On each of an air shower's two doors, an electromagnet holds the leaf shut with 1,500 N. It is screwed to the stop of the door frame, a folded 1.2 mm stainless channel, and this part goes inside that stop to take the screws: 500 a year. From the magnet's middle, its two M5 screws lie 70 above and 70 below, on the centre line of the stop. Between the bends the stop's inside is flat over 17.6 mm. The pull acts along the stop's face, 17.5 mm in front of it, and tips the magnet over an edge 7 mm from the screws. Each screw thus takes about 1.9 kN of tension and 750 N sideways. The magnet's leads pass through an 8 mm hole in the stop, at its middle. The inside can't be reached once the frame stands.

The tension in the screws settles this part: 1,500 × 17.5/7 is 3,750 N, shared by two. Threads in 1.2 mm of sheet wouldn't hold that, so I back the stop with 5 mm 304, which gives each M5 screw six turns. It is laser cut, drilled and tapped in a jig, and plug welded to the stop.

The width is 17, nearly the whole flat between the bends. The pull therefore goes into both folds of the channel, where the stop is stiff, and doesn't bulge the thin face between them.

At 170 long it reaches 15 mm past each screw and ties the two together. An 8 mm hole in the middle lines up with the one in the stop and lets the leads through. The corners are rounded by 2.

CAD program (CadQuery, mm):

```python
"""Lock backing. Plug welded inside the stop: it spreads the pull of the magnet into both folds. The lock's leads pass through its middle."""

import cadquery as cq

BACKING_T = 5
LOCK_L = 170
LOCK_SCREWS = (-70, 70)
LOCK_BACKING_W = 17
LOCK_LEAD_HOLE = 8

result = (
    cq.Workplane("XY")
    .box(LOCK_BACKING_W, LOCK_L, BACKING_T, centered=(True, True, False))
    .edges("|Z")
    .fillet(2)
    .faces(">Z")
    .workplane(origin=(0, 0, 0))
    .pushPoints([(0, z) for z in LOCK_SCREWS])
    .hole(5)
    .faces(">Z")
    .workplane(origin=(0, 0, 0))
    .hole(LOCK_LEAD_HOLE)
)
```
